Please design the cover that closes a side bay of a spraying drone's hub against spray and wash water. We need 300 a year.

Datum: the top of the hub's floor plate, on the bay's centre line; distances outward are from the hub's axis. The floor has two 4.5 mm holes for M4 screws from below, 55 mm to each side and 308.5 mm out. Its edge is at 328 mm; stay inside that. The roof plate's underside is 79 mm up and must not rest on the cover. The side walls of the bay are 87 mm from the centre line where the cover stands, 318 mm out.

A 2 mm release cord comes out 40 mm to the right (seen from outside) and 46.75 mm up, through an eyelet that needs a 4.5 mm hole. A 16 mm knob rests against the outside there and is pulled by hand with up to 30 N.

The cover only keeps water out and bears a hand's pull, so it is 1.5 mm 5052 sheet, laser-cut, bent and painted. The panel is 164 mm wide, which leaves about 5 mm to each side wall. Left open, these two gaps would let spray and wash water straight into the bay. So after painting, each end gets a strip of soft closed-cell foam, 5 mm thick, 17 mm wide and 78.5 mm long, glued upright to the inner face so that it stands on the floor, reaches 7 mm past the edge and presses on the wall. The panel's top edge stands at 78.5 mm, half a millimetre under the roof, so it can't hold the roof plate off its proper seats.

The screws come from below, so the sheet needs something to screw into above the floor. Two feet, each 20 mm wide, are bent inward and lie flat on the floor. Each has a 5.4 mm hole for an M4 clinch nut, 9.5 mm behind the panel's inner face, because 1.5 mm of aluminium is too thin for a useful thread. Between the feet the panel starts 3 mm above the floor. That keeps the bends short, and water in the bay could run out, but spray and wash water would get in there too. So between the feet a strip of the same foam, 90 mm long and 14 mm wide, closes this slot, glued to the inner face so that it reaches 4 mm past the lower edge and presses on the floor. On the outer side of each foot 7 mm stays open as a drain, where some splashes can still get in. The cord's hole is cut in the same laser job.

The part in FreeCAD (millimetres):

```python
"""Side cover. y runs up from the floor's top, and z outward from the panel's inner face, which stands 318 mm from the hub's axis."""

import math

import FreeCAD as App
import Part
from FreeCAD import Vector

ARM_Z = 960
FLOOR_Z = 922
ROOF_Z = 1001
COVER_T = 1.5
COVER_W = 164  # foam strips, glued on after painting, close the gaps to the bay's walls and, between the feet, to the floor
COVER_FOOT, COVER_FOOT_Y, COVER_SCREW, COVER_BEND_R, COVER_GAP = (20, 18), 55, 11, 1.5, 0.5  # two feet, screwed from below
CAMERA_Z = 957
CAMERA_SCREW = 17
CATCH_AT = (55, 8.75)
CORD_AT = (40, ARM_Z + CATCH_AT[1] - FLOOR_Z)
EYELET_HOLE = 4.5
CLINCH_HOLE = 5.4
CLEAR = {3: 3.4, 4: 4.5, 5: 5.5, 6: 6.6, 8: 9}

COVER_CORNER = COVER_T + COVER_BEND_R
COVER_NUTS = [(x, COVER_T, COVER_T - COVER_SCREW) for x in (-COVER_FOOT_Y, COVER_FOOT_Y)]


def cover_panel(camera):
    """A cover's face above the bend of its feet; y runs up from the hub's floor."""
    height = ROOF_Z - FLOOR_Z - COVER_GAP - COVER_CORNER
    panel = Part.makeBox(COVER_W, height, COVER_T, Vector(-COVER_W / 2, COVER_CORNER, 0))
    holes = [(*CORD_AT, EYELET_HOLE / 2)]
    if camera:
        y = CAMERA_Z - FLOOR_Z
        holes += [(0, y, 5)]
        holes += [(x, y, CLEAR[3] / 2) for x in (-CAMERA_SCREW, CAMERA_SCREW)]
    return panel.cut([Part.makeCylinder(r, COVER_T, Vector(x, y, 0)) for x, y, r in holes])


def cover_foot(x):
    """A foot and its bend, centred on x."""
    (width, depth), rise = COVER_FOOT, COVER_CORNER + 1
    bend_y, bend_z = COVER_CORNER, COVER_T - COVER_CORNER

    def at(y, z):
        return Vector(x - width / 2, y, z)

    def middle(r):
        return at(bend_y - r * math.sqrt(0.5), bend_z + r * math.sqrt(0.5))

    outer_top, outer_side = at(bend_y, COVER_T), at(0, bend_z)
    inner_side, inner_top = at(COVER_T, bend_z), at(bend_y, 0)
    outer_end, inner_end = at(0, COVER_T - depth), at(COVER_T, COVER_T - depth)
    profile = Part.Wire([
        Part.makeLine(at(rise, COVER_T), outer_top),
        Part.Arc(outer_top, middle(COVER_CORNER), outer_side).toShape(),
        Part.makeLine(outer_side, outer_end),
        Part.makeLine(outer_end, inner_end),
        Part.makeLine(inner_end, inner_side),
        Part.Arc(inner_side, middle(COVER_BEND_R), inner_top).toShape(),
        Part.makeLine(inner_top, at(rise, 0)),
        Part.makeLine(at(rise, 0), at(rise, COVER_T)),
    ])
    return Part.Face(profile).extrude(Vector(width, 0, 0))


camera = False

panel = cover_panel(camera)
panel = panel.fuse([cover_foot(x) for x in (-COVER_FOOT_Y, COVER_FOOT_Y)]).removeSplitter()
panel = panel.cut([Part.makeCylinder(CLINCH_HOLE / 2, COVER_T, Vector(*nut), Vector(0, -1, 0)) for nut in COVER_NUTS])

result = panel
Part.show(result)
```
